This pinion sits on the servo motor that turns the robot's tool flange. All distances are from the motor's mounting face. The shaft is 19 mm thick and 45 mm long, with a shoulder at 6 mm, a key 6 mm wide that stands 2.5 mm proud, and an M6 thread in its end. A bought end washer, 27 mm across and 3 mm thick, clamps the pinion against the shoulder.

It drives a wheel with 84 teeth of module 2 at 114 mm centres, whose teeth lie between 34 and 52 mm. Motor and pinion go in together through a 68 mm hole. Peak torque is 24 N·m, reversing all day in grease. Flanks must be hard and can't be ground afterwards. The wheel is cut 0.15 mm thin; hardening can cost the mesh 0.15 mm of play and the centres 0.04, and it must never bind. 400 a year.

The centres fix the count: 114 − 84 = 30 teeth. The tip is then 64 mm across and passes the 68 mm hole with 2 mm all round.

I place the teeth from 33 to 53 mm, 1 mm past the wheel at each end, so that small errors along the shaft cost no contact. The tooth force is 24 / 0.030 = 800 N, about 800 / (18 × 2 × 0.36) = 62 MPa at the root. Between shoulder and teeth a 34 mm hub is enough; it leaves 4.7 mm of steel over the keyway.

The washer sits in a 28 mm recess whose floor is at 46 mm. That is 1 mm beyond the shaft's end, so the screw clamps the pinion and not the shaft.

The steel is 16MnCr5: turned, hobbed, case-hardened and ground in the bore. As the flanks stay unground, I hob them 0.15 mm thin; with the wheel's share the mesh starts at 0.3 mm of play. The turned inside corners have 0.5 mm radii for the quench.

The part in CadQuery (millimetres):

```python
"""Flange pinion."""

import math
import cadquery as cq

QUENCH_RADIUS = 0.5


def polar(radius, angle):
    return radius * math.cos(math.radians(angle)), radius * math.sin(math.radians(angle))


WRIST_SHAFT = (19, 45)  # diameter, length
WRIST_KEY = (6, 2.5)  # width, height over the shaft
SHAFT_SHOULDER = 6
FLANGE_PINION = (2, 30)  # module, teeth
BACKLASH = 0.15
WRIST_PLATE = 27


def turn(profile):
    """A round body from its profile of (diameter, height)."""
    return cq.Workplane("XZ").polyline([(d / 2, z) for d, z in profile]).close().revolve(360, (0, 0, 0), (0, 1, 0))


def teeth(gear, start, end):
    """Involute teeth of 20 degrees, the first on x."""
    module, count = gear
    pitch = module * count / 2
    base, root, tip = pitch * math.cos(math.radians(20)), pitch - 1.25 * module, pitch + module
    unrolled = lambda r: math.sqrt((r / base) ** 2 - 1) - math.acos(base / r)
    half = lambda r: math.degrees((math.pi * module / 2 - BACKLASH) / (2 * pitch) + unrolled(pitch) - unrolled(max(r, base)))
    low, step = base, 360 / count
    radii = [low + (tip - low) * (k / 4) ** 1.5 for k in range(5)]
    wire = cq.Workplane("XY", origin=(0, 0, start)).moveTo(*polar(root, -half(low)))
    for a in (k * step for k in range(count)):
        wire = (
            wire.lineTo(*polar(low, a - half(low)))
            .spline([polar(r, a - half(r)) for r in radii[1:]], includeCurrent=True)
            .threePointArc(polar(tip, a), polar(tip, a + half(tip)))
            .spline([polar(r, a + half(r)) for r in radii[-2::-1]], includeCurrent=True)
            .lineTo(*polar(root, a + half(low)))
            .threePointArc(polar(root, a + step / 2), polar(root, a + step - half(low)))
        )
    return wire.close().extrude(end - start)


def round_corners(part, *corners):
    """Inside corners (diameter, height) of a piece that is quenched."""
    return part.edges().filter(
        lambda e: e.geomType() == "CIRCLE"
        and any(math.dist((2 * e.radius(), e.Center().z), corner) < 0.01 for corner in corners)
    ).fillet(QUENCH_RADIUS)


def pinion(gear, shaft, key, hub, start, end):  # keyway after DIN 6885
    d, floor = shaft[0], shaft[1] + 1
    recess = WRIST_PLATE + 1
    body = turn([(0, SHAFT_SHOULDER), (hub - 1, SHAFT_SHOULDER), (hub, SHAFT_SHOULDER + 0.5), (hub, start), (0, start)])
    bore = turn([(0, SHAFT_SHOULDER), (0, end), (recess, end), (recess, floor), (d, floor),
                 (d, SHAFT_SHOULDER + 0.8), (d + 1.6, SHAFT_SHOULDER)])
    part = body.union(teeth(gear, start, end)).cut(bore)
    part = round_corners(part, (hub, start), (recess, floor))
    return part.cut(cq.Workplane("XY").box(keyway(shaft, key), key[0], end, centered=(False, True, False)))


def keyway(shaft, key):
    return shaft[0] / 2 + key[1] + 0.3


result = pinion(FLANGE_PINION, WRIST_SHAFT, WRIST_KEY, 34, 33, 53)  # hub; teeth from, to
```
